A surveying instrument of 5.7 kg is carried by a plastic bar, often with wet gloves. The bar's top needs a soft, non-slip strip.

Datum: the middle of the bar's flat top.

- The bar is about 22 mm wide near its top, with edges rounded by 4 mm. Two end caps meet the bar 67 mm each side of the middle, and the middle of each joint should be covered.
- The bar is hollow from above: an opening 17 × 100 mm with 3 mm corners, which must be closed. Four cross ribs in it, 12 and 36 mm each side of the middle, end 2 mm below the top.
- The weight hangs on the fingers under the bar; the palm presses on the strip as the hand closes.
- Sun, rain, −20 to 50 °C.
- At most 5 mm above the bar.
- 2,000 a year.

One piece of EPDM does both jobs, as a grip above and a stopper below. The rubber stands sun and frost and does not slip when wet.

The lower part is a tongue of 17 × 100 mm that fills the bar's opening. It is 2 mm thick, so it rests on the four ribs and ends flush with the bar's top. The palm's pressure goes straight to the ribs, and the glued strip cannot creep sideways.

On it stands the grip itself, 9 mm wide and 2.5 mm high, its top edges rounded by 1.8 mm to spare the palm. 

The grip is 138 mm long, so it runs 2 mm past each cap's joint and covers the middle of it. Both parts taper away from the plane of the bar's top, where the compression mould parts.

The model, in FreeCAD:

```python
"""Grip strip. The middle of the bar's flat top lies at (0, 0, 375); y runs along the bar, z up."""

import math

import FreeCAD as App
import Part
from FreeCAD import Vector

HANDLE_TOP = 375
LEG_OUT = 67
STRIP_W, STRIP_TOP, GRIP_SLOT = 9, 377.5, (8.5, 50)


def rect(x0, x1, y0, y1, r, z):
    """A wire around a rectangle with rounded corners."""
    up = Vector(0, 0, 1)
    return Part.Wire([
        Part.makeLine(Vector(x0 + r, y0, z), Vector(x1 - r, y0, z)),
        Part.makeCircle(r, Vector(x1 - r, y0 + r, z), up, 270, 360),
        Part.makeLine(Vector(x1, y0 + r, z), Vector(x1, y1 - r, z)),
        Part.makeCircle(r, Vector(x1 - r, y1 - r, z), up, 0, 90),
        Part.makeLine(Vector(x1 - r, y1, z), Vector(x0 + r, y1, z)),
        Part.makeCircle(r, Vector(x0 + r, y1 - r, z), up, 90, 180),
        Part.makeLine(Vector(x0, y1 - r, z), Vector(x0, y0 + r, z)),
        Part.makeCircle(r, Vector(x0 + r, y0 + r, z), up, 180, 270),
    ])


def prism(x0, x1, y0, y1, r, z, high, draft):
    """The rectangle raised along z, or sunk if high is negative; it narrows by the draft."""
    d = abs(high) * math.tan(math.radians(draft))
    start = rect(x0, x1, y0, y1, r, z)
    end = rect(x0 + d, x1 - d, y0 + d, y1 - d, r - d, z + high)
    return Part.makeLoft([start, end], True, True)


strip = prism(-STRIP_W / 2, STRIP_W / 2, -LEG_OUT - 2, LEG_OUT + 2, 3, HANDLE_TOP, STRIP_TOP - HANDLE_TOP, 3)
top_edges = [e for e in strip.Edges if abs(e.CenterOfMass.z - STRIP_TOP) < 0.001]
strip = strip.makeFillet(1.8, top_edges)
slot = prism(-GRIP_SLOT[0], GRIP_SLOT[0], -GRIP_SLOT[1], GRIP_SLOT[1], 3, HANDLE_TOP, -2, 1)

result = strip.fuse(slot).removeSplitter()
Part.show(result)
```
